A drone's sloping tail panel is filled with foam after its skins are closed. The servo of its control surface must stay free and removable, which is this part's job. x runs up the panel, y aft from its leading edge, z from its middle plane.

- Skins: 0.75 thick, symmetric section, 170 chord, 11% thick.
- Spar tube, 11.9 in diameter, at y 44, z 0; a closing web's front face at y 117.
- Servo: 35 × 30 × 10, its case at x 80 to 115, y 62.7 to 92.7 and z −5 to 5, put in from the −z side. Its output, with its axis along x, is at (118, 85.2); lug screws, 2.2 tapping, at (97, 59.4) and (97, 96.0), in lugs that seat at z 0.75.
- A stalled servo gives 1 N m and pushes aft or forward with 83 N, on a line at x 122.5, z −12.
- A flush cover, 1 thick, spans x 72 to 137 and y 51.2 to 100.7, with 2.2 tapping screws at (75.7, 77.7) and (133.3, 77.7).
- The lead arrives through a 9.4 hole in a wall at x 32 to 33, y 66, z 0.
- 60 a year.

Foam finds every gap, so the servo sits in a closed box that reaches from skin to skin. With its posts, ledges and curved faces, the box is a case for nylon powder printing.

It covers x 69 to 140 and y 35 to 117, from ahead of the spar to the web, which closes its rear. The end walls are 1.6 thick and are bonded round the spar, so the servo's push reaches the tube and not the thin skins alone.

The lugs bear on two solid posts with 1.7 pilot holes. These are 36.6 apart, so 1 N m asks 27 N of each along its screw, and the 83 N push, whose line runs 25.5 to one side of them, adds about 71 N across it.

On the open side a ledge runs round the rim, set 1.15 deep so that the cover lies flush. Two more posts take its screws.

A spout, 9 outside and 7.4 inside, runs from the box down to x 30 and enters the wall's hole. It keeps the lead clear of the foam all the way from the foot.

The model, in build123d:

```python
"""Starboard tail servo frame."""

import math
from functools import cache
from build123d import *

WING_WALL = 0.93
TAIL_WALL = 0.75
BOND = 0.19
PLY = 3
TAPPING_PILOT = 1.7
HALF_SPAN = 1250
JOINT_X = 440
ROOT_CHORD = 270
SWEEP, TIP_START, TIP_ROUND, TIP_RAKE = 0.214, 960, 97, 20
FOIL_X = (0, 0, 0.1, 0.3, 0.6, 1)  # Bezier poles of a surface, in chords
WING_FOIL = {1: (0.037, 0.086, 0.126, 0.087), -1: (0.04, 0.055, 0.051, 0.025)}  # 13% thick, 2.5% camber
TAIL_FOIL = (0.033, 0.059, 0.076, 0.046)  # 11% thick, symmetric
EDGE_HALF = 0.5  # half the trailing edge's thickness
REAR_SPAR = (160, 3.8)
SPAR_TUBE = (11.9, 9)
LOOM_WAY = (134, 5.5)  # the leads run between the spars
DUCT_WALL = 0.8
LEAD_TUBE = (9, 7.4)
OUTER_RIBS = (540, 637, 870, 1001)
AILERON_HINGE, AILERON_HINGES = (228, 2.8), (660, 800, 892, 980)  # the axis lies in the middle of the flap's nose; x of its four hinges
WEB_AHEAD = 11
AILERON_SERVO_X = 760
PITOT_X = 738
SENSOR = (22, 20, 9)
SENSOR_Y = 131
SENSOR_BAY = 113
PITOT_HATCH = (44, 28)
PITOT_SCREWS = 17.5
SERVO = (35, 30, 10)
SERVO_END = 7.5
SERVO_LUG = 6
SERVO_LUG_X = -21
LINK_LENGTH = 43
LINK_RADIUS = 12
HORN_RADIUS = 16
LINK_SLOPE = math.degrees(math.asin((HORN_RADIUS - LINK_RADIUS) / LINK_LENGTH))
COVER_X, COVER_LAP, COVER_SCREWS, COVER_THICK = (-46, 19), (5.5, 2), (-42.3, 15.3), 1
FRAME_WALL = 1.6
LEDGE_DEPTH = 2.4
TAIL_CHORD = 170
SKIN_START, SKIN_END, TAIL_LAP = 24, 418, 9
TAIL_SPAR = (44, 0)
TAIL_SERVO_X = 118
RUDDERVATOR_HINGE = (128, 0)
RUDDERVATOR_HINGES = (51, 164, 277, 390)
TAIL_LEAD = (66, 0)  # the servo's lead comes up from the foot
ON_FLOOR = (Align.CENTER, Align.CENTER, Align.MIN)


def block(x0, x1, y0, y1, z0, z1):
    return Solid.make_box(x1 - x0, y1 - y0, z1 - z0, Plane((x0, y0, z0)))


def bezier(poles, t):
    """Point and direction at t."""
    while len(poles) > 2:
        poles = [a + (b - a) * t for a, b in zip(poles, poles[1:])]
    return poles[0] + (poles[1] - poles[0]) * t, (poles[1] - poles[0]).normalized()


def wing_foil(x, side):
    """Poles (y, height) of the wing's upper (1) or lower (-1) surface at x."""
    tip = max(x - TIP_START, 0) / (HALF_SPAN - TIP_START)
    front = SWEEP * max(x - JOINT_X, 0) + TIP_ROUND * tip ** 2.3
    chord = ROOT_CHORD + TIP_RAKE * tip ** 4 - front
    heights = (0, *(h * (chord + 16 * tip ** 4) for h in WING_FOIL[side]), EDGE_HALF)
    return [Vector(front + u * chord, h) for u, h in zip(FOIL_X, heights)]


def tail_foil(x, side):
    return [Vector(u * TAIL_CHORD, h) for u, h in zip(FOIL_X, (0, *(h * TAIL_CHORD for h in TAIL_FOIL), EDGE_HALF))]


def surface_z(foil, x, y, side):
    poles, low, high = foil(x, side), 0, 1
    for _ in range(30):
        t = (low + high) / 2
        low, high = (t, high) if bezier(poles, t)[0].X < y else (low, t)
    return side * bezier(poles, low)[0].Y


def foil_points(foil, x, side, inset):
    """One surface of an aerofoil from nose to tail, inset under the outside."""
    poles, points, steps = foil(x, side), [], 14
    sweep = math.hypot(1, foil(x + 0.5, side)[0].X - foil(x - 0.5, side)[0].X)
    for k in range(steps + 1):
        point, way = bezier(poles, (k / steps) ** 1.3)
        point += Vector(way.Y * sweep, -way.X) * inset
        points.append(Vector(point.X, side * point.Y))
    return points


def half_section(foil, x, side, inset=0):
    """One surface of an aerofoil, with a skirt that runs on past the chord plane."""
    points, skirt = foil_points(foil, x, side, inset), -side * (3 + max(inset, 0))
    with BuildSketch() as section:
        with BuildLine():
            add(Edge.make_spline(points, parameters=list(range(len(points)))))
            Polyline(points[-1], (points[-1].X + 0.2, skirt), (points[0].X - 0.2, skirt), points[0])
        make_face()
    return section.sketch


@cache
def foil_section(foil, x, inset=0, start=-20, end=300):
    """A whole aerofoil between two chord stations."""
    halves = []
    for side in (1, -1):
        with BuildSketch() as half:
            add(half_section(foil, x, side, inset))
            with Locations(((start + end) / 2, side * 30)):
                Rectangle(end - start, 60, mode=Mode.INTERSECT)
        halves.append(half.sketch)
    with BuildSketch() as section:
        add(halves)
    return section.sketch


@cache
def foil_body(foil, x0, x1, inset=0, start=-20, end=300):
    """A straight or evenly tapered length of aerofoil."""
    with BuildPart() as body:
        if foil is tail_foil or x1 <= JOINT_X:
            extrude(Plane.YZ.offset(x0) * foil_section(foil, 0, inset, start, end), x1 - x0, dir=(1, 0, 0))
        else:
            loft([Plane.YZ.offset(x) * foil_section(foil, x, inset, start, end) for x in (x0, x1)], ruled=True)
    return body.part


def slot(x, y, width, height, radius):
    with BuildSketch() as outline:
        with Locations((x, y)):
            RectangleRounded(width, height, radius)
    return outline.sketch


def discs(spots, d):
    with BuildSketch() as outline:
        with Locations(*spots):
            Circle(d / 2)
    return outline.sketch


AILERON_SPAN = (OUTER_RIBS[1] + PLY, OUTER_RIBS[3])
RUDDERVATOR_SPAN = (SKIN_START + TAIL_LAP, SKIN_END - TAIL_LAP)
AILERON = (wing_foil, WING_WALL, REAR_SPAR, AILERON_HINGE, AILERON_SPAN, AILERON_SERVO_X, 1, AILERON_HINGES, SENSOR_BAY)
RUDDERVATOR = (tail_foil, TAIL_WALL, TAIL_SPAR, RUDDERVATOR_HINGE, RUDDERVATOR_SPAN, TAIL_SERVO_X, -1, RUDDERVATOR_HINGES, TAIL_SPAR[0] - 9)


def frame_box(station):
    """A servo's frame in plan: x from, x to, front and rear."""
    return station[5] + COVER_X[0] - 3, station[5] + COVER_X[1] + 3, station[8], station[3][0] - WEB_AHEAD


def servo_axis(station):
    y, z = station[3]
    return Vector(station[5], y - LINK_LENGTH * math.cos(math.radians(LINK_SLOPE)), z)


def servo_bay(station):
    """y from front to rear of the servo with its lugs."""
    y, way = servo_axis(station).Y, station[6]
    return sorted((y - way * (SERVO_END + SERVO_LUG), y + way * (SERVO[1] - SERVO_END + SERVO_LUG)))


def cover_outline(station, grow=0):
    x, (y0, y1) = station[5], servo_bay(station)
    y0, y1 = y0 - COVER_LAP[0], y1 + COVER_LAP[1]
    return slot(x + sum(COVER_X) / 2, (y0 + y1) / 2, COVER_X[1] - COVER_X[0] + 2 * grow, y1 - y0 + 2 * grow, 3 + grow)


def pitot_hatch(grow=0):
    return slot(PITOT_X, SENSOR_Y, PITOT_HATCH[0] + 2 * grow, PITOT_HATCH[1] + 2 * grow, 3 + grow)


def lug_spots(station):
    y0, y1 = servo_bay(station)
    return [(station[5] + SERVO_LUG_X, y) for y in (y0 + 2.7, y1 - 2.7)]


def cover_spots(station):
    """The cover's screws, with the height of their seats."""
    y = sum(servo_bay(station)) / 2
    return [(station[5] + x, y, surface_z(station[0], station[5] + x, y, -1) - 0.2) for x in COVER_SCREWS]


def pitot_spots():
    """The screws of the pitot's mount, with the height of their seats."""
    return [(x, SENSOR_Y, surface_z(wing_foil, x, SENSOR_Y, -1) - 0.2) for x in (PITOT_X - PITOT_SCREWS, PITOT_X + PITOT_SCREWS)]


@cache
def servo_frame(station, pitot=False):
    """A closed box between the skins, bonded on the spar; it keeps the foam out, and carries the servo by its lugs, and the covers on ledges.

    On the wing the lead comes into a roofed bay ahead of the spar, and goes on over it; in the tail it comes up a spout from the foot."""
    foil, wall, spar, (_, z) = station[:4]
    (y0, y1), (x0, x1, front, rear) = servo_bay(station), frame_box(station)
    left, right, spots = x0 + FRAME_WALL, x1 - FRAME_WALL, cover_spots(station) + pitot_spots() * pitot

    def under(depth, *outlines):
        """What lies within depth of the lower surface."""
        with BuildPart() as layer:
            for outline in outlines:
                extrude(outline, -30)
            add(foil_body(foil, x0 - 1, x1 + 1, depth, front - 3, rear + 3), mode=Mode.SUBTRACT)
        return layer.part

    with BuildPart() as room:
        add([block(left, right, front + 1, y0 - 7, -30, 30), block(left, right, y0 - 4, y1 + 2, -30, 30)])
        if station is AILERON:
            add(block(x0, x1, front, y0 - 7, 0, 30) - foil_body(foil, x0 - 1, x1 + 1, wall + BOND + DUCT_WALL, front - 3, rear + 3), mode=Mode.SUBTRACT)
            add(block(x0 + 11, x0 + 19, y0 - 7, y0 - 4, spar[1] + SPAR_TUBE[0] / 2 + 0.5, 30))
        else:
            add(block(left, right, y1 + 3.6, rear, -30, 30))
        add(under(LEDGE_DEPTH, cover_outline(station, 2), *[pitot_hatch(3.5)] * pitot), mode=Mode.SUBTRACT)
        add(block(x0 + 10, x1 - 10, y0 - 0.5, y1 + 0.5, -30, 0))
        if pitot:
            extrude(slot(PITOT_X, SENSOR_Y, SENSOR[0] + 4, SENSOR[1] + 4, 2), -30)
        for (lug_x, _), (a, b) in zip(lug_spots(station), ((y0 - 5, y0 + SERVO_LUG - 0.4), (y1 - SERVO_LUG + 0.4, y1 + 3))):
            add(block(lug_x - 5, lug_x + 5, a, b, z + 0.75, 31), mode=Mode.SUBTRACT)
        for x, y, seat in spots:
            extrude(Pos(0, 0, seat + 8.5) * discs([(x, y)], 5.6), -30, mode=Mode.SUBTRACT)
    with BuildPart() as frame:
        add(foil_body(foil, x0, x1, wall + BOND, front, rear))
        add(room.part, mode=Mode.SUBTRACT)
        add(under(COVER_THICK + 0.15, cover_outline(station, 0.3), *[pitot_hatch(0.3)] * pitot), mode=Mode.SUBTRACT)
        extrude(Plane.YZ.offset(x0) * discs([spar], SPAR_TUBE[0] + 2 * BOND), x1 - x0, mode=Mode.SUBTRACT)
        if station is AILERON:
            extrude(Plane.YZ.offset(x0) * discs([LOOM_WAY], LEAD_TUBE[0] + 2 * BOND), FRAME_WALL, mode=Mode.SUBTRACT)
        else:
            foot = RUDDERVATOR_SPAN[0] - 3
            extrude(Plane.YZ.offset(foot) * discs([TAIL_LEAD], LEAD_TUBE[0]), x0 - foot)
            extrude(Plane.YZ.offset(foot) * discs([TAIL_LEAD], LEAD_TUBE[1]), left - foot, mode=Mode.SUBTRACT)
        extrude(Pos(0, 0, z) * discs(lug_spots(station), TAPPING_PILOT), 20, mode=Mode.SUBTRACT)
        with Locations(*spots):
            Cylinder(TAPPING_PILOT / 2, 9, align=ON_FLOOR, mode=Mode.SUBTRACT)
    return frame.part


result = servo_frame(RUDDERVATOR)
```
